- Turns a track's drive wheel from a chain sprocket. 200 a year.
- Datum: the drive wheel's middle plane; outward is positive, sizes in mm.
- Drive wheel: aluminium hub from −20 to 20, bore 25 with an 8 mm keyway.
- Bearings: 25 bore, from 44 to 59 and from −44 to −59. The outer one locates the axle; the inner one must not be loaded endways.
- Loose rings fill 20 to 44 and 59 to 62.
- Sprocket: steel hub from 62 to 87, bore 25 with an 8 mm keyway. Its teeth are at 83.4. The whole stack must be clamped from the outer end.
- Inner housing: a lip of 33 bore from −40 to −43, to be sealed by a narrow gap.
- Loads at peak: 60 N m; chain pull 1,740 N; track pull 1,500 N.

Everything but the inner bearing slides on from the outer end, so the axle is 25 mm throughout with one 32 mm collar. The collar's face at −20 mm is the stop for the whole stack. An M8 thread in the outer end takes the clamping screw, and the axle ends 0.5 mm short of the sprocket's face so that the stack is what gets clamped.

The collar runs on to −43.5 mm. There it passes the housing's lip with a 0.5 mm gap, and stays 0.5 mm clear of the inner bearing.

Keys see 60 N m / 12.5 mm = 4,800 N. The one in the aluminium hub is 32 mm long, for 67 MPa; in the steel sprocket 20 mm is enough, at 133 MPa.

Bending is worst at the drive wheel's keyway, about 53 MPa if chain and track were to pull opposite ways. C45 carries that easily. It is turned, the keyways are milled, and it is nickel-plated off its seats.

The model, in CadQuery:

```python
"""Drive axle."""

import cadquery as cq

PITCH = {3: 0.5, 4: 0.7, 5: 0.8, 6: 1, 8: 1.25, 10: 1.5, 12: 1.75}  # coarse threads
GUIDE_W = 40
DRIVE_BEARING = (25, 52, 15, 33.6)
FRAME_V, FRAME_T = 40, 4  # two plates inside each track
FRAME_OUT = FRAME_V + FRAME_T
SPROCKET_L = 25
SHAFT_D, COLLAR_D, RING_L = 25, 32, 3
AXLE_FLOAT = 0.5
KEY_W = 8
KEY_H = 7
KEY_DEEP = 4
SPROCKET_KEY = 20
DRUM_KEY = 32
BEARING_END = FRAME_OUT + DRIVE_BEARING[2]
HUB_V = BEARING_END + RING_L
SPROCKET_FACE = HUB_V + SPROCKET_L
SPROCKET_KEY_V = HUB_V + SPROCKET_L / 2
SHAFT_END = SPROCKET_FACE - 0.5


def turned(points):
    """A turned piece about z, from half its section as (r, z) points."""
    return cq.Workplane("XZ").polyline(points).close().revolve(360, (0, 0, 0), (0, 1, 0))


def tapped(d, depth):
    """A blind tapped hole, drilled three pitches deeper."""
    drill_r = (d - PITCH[d]) / 2
    drill_depth = depth + 3 * PITCH[d]
    return turned([
        (0, 0),
        (d / 2, 0),
        (d / 2, -depth),
        (drill_r, -depth),
        (drill_r, -drill_depth),
        (0, -drill_depth - 0.6 * drill_r),
    ])


END_TAP = 18
SHAFT_EDGE, COLLAR_EDGE = 1, 0.5
SHAFT_R, COLLAR_R = SHAFT_D / 2, COLLAR_D / 2
COLLAR_START, COLLAR_END = AXLE_FLOAT - FRAME_OUT, -GUIDE_W / 2
DRIVE_AXLE = [
    (0, -BEARING_END),
    (SHAFT_R - SHAFT_EDGE, -BEARING_END),
    (SHAFT_R, -BEARING_END + SHAFT_EDGE),
    (SHAFT_R, COLLAR_START),
    (COLLAR_R - COLLAR_EDGE, COLLAR_START),
    (COLLAR_R, COLLAR_START + COLLAR_EDGE),
    (COLLAR_R, COLLAR_END - COLLAR_EDGE),
    (COLLAR_R - COLLAR_EDGE, COLLAR_END),
    (SHAFT_R, COLLAR_END),
    (SHAFT_R, SHAFT_END - SHAFT_EDGE),
    (SHAFT_R - SHAFT_EDGE, SHAFT_END),
    (0, SHAFT_END),
]
AXLE_KEYS = [(0, DRUM_KEY), (SPROCKET_KEY_V, SPROCKET_KEY)]

shaft = turned(DRIVE_AXLE)
for v, length in AXLE_KEYS:
    keyway = (
        cq.Workplane("YZ", origin=(SHAFT_R - KEY_DEEP, 0, v))
        .slot2D(length, KEY_W, 90)
        .extrude(KEY_H)
    )
    shaft = shaft.cut(keyway)
shaft = shaft.cut(tapped(8, END_TAP).translate((0, 0, SHAFT_END)))

result = shaft
```
